Pilots strap a battery, up to 160 x 52 mm, on top of a quadcopter's roof plate. Give it a seat that grips and keeps it off the screws.

From the middle of the board stack, x toward the tail, mirrored in y: button heads, 5.7 mm across and 1.65 mm high, stand at (-31.6, 28.5) and (33.1, 26.4). The battery overlaps them. Between x = -19 and 21 the plate is only 40.6 mm wide, and straps pass round it there. Slots in the plate, slanting back at 45 degrees, start every 20 mm from x = -37.5 and are 8.5 mm long in x. The first three pairs run from y = 5.5 to 15, the rest from 4 to 11.

The rotors' centre is at x = 6.5, and the battery should sit centred on it. It presses with up to 86 N. 3,000 a year, used outdoors in dry weather.

Grip asks for rubber, and a flat outline with no third dimension asks for a cutting die; adhesive holds it to the plate.

Thickness follows from the screws. At 2 mm the pad lifts the battery 0.35 mm clear of the 1.65 mm heads.

The pad is about 111 mm long, with its middle at x = 6.6, so a pilot who centres the battery on it by eye also centres it between the rotors. It is widest, 47 mm, near the front screws, and stays 2 mm or more from every head. Along the strap seat it narrows to 39 mm, 0.8 mm inside the plate's edge on each side, so that a strap does not peel it.

Five pairs of slots repeat those of the plate, so the pad does not cover openings that were cut to save mass. The front ends in a point and the rear in a matching notch.

The part in CadQuery (millimetres):

```python
"""Battery pad."""

import cadquery as cq

PAD_T = 2
WINDOW_R = 1.1  # corners of the plate's slots, which are cut with a 2 mm router bit; the pad's die repeats them
CHEVRON_FIRST, CHEVRON_PITCH, CHEVRON_W = -37.5, 20, 8.5
CHEVRON_WIDE, CHEVRON_NARROW = (5.5, 15), (4, 11)  # from and to, across the plate


def window(corners, r=WINDOW_R):
    return cq.Workplane("XY").polyline(corners).close().extrude(PAD_T).edges("|Z").fillet(r)


def chevron_corners(count):
    slots = []
    for k in range(count):
        x, (y0, y1) = CHEVRON_FIRST + k * CHEVRON_PITCH, CHEVRON_WIDE if k < 3 else CHEVRON_NARROW
        slots += [[(x, side * y0), (x + CHEVRON_W, side * y0), (x + CHEVRON_W + y1 - y0, side * y1), (x + y1 - y0, side * y1)] for side in (-1, 1)]
    return slots


def chevrons(count):
    return [window(corners) for corners in chevron_corners(count)]


PAD_HALF_OUTLINE = [(52.5, 0, 1.5), (63.5, 13.5, 1.5), (42, 15, 5), (33, 21, 3), (24, 19.5, 5), (-24, 19.5, 5), (-31, 23.5, 2),
                    (-38, 23.5, 2), (-38, 13, 4), (-49.5, 0, 2)]  # corners and their radii, tail to nose


def pad_corners():
    return PAD_HALF_OUTLINE + [(x, -y, r) for x, y, r in PAD_HALF_OUTLINE[::-1] if y]


pad = cq.Workplane("XY").polyline([c[:2] for c in pad_corners()]).close().extrude(PAD_T)
for x, y, r in pad_corners():
    pad = pad.edges(cq.selectors.NearestToPointSelector((x, y, PAD_T / 2))).fillet(r)
for chevron in chevrons(5):
    pad = pad.cut(chevron)

result = pad
```
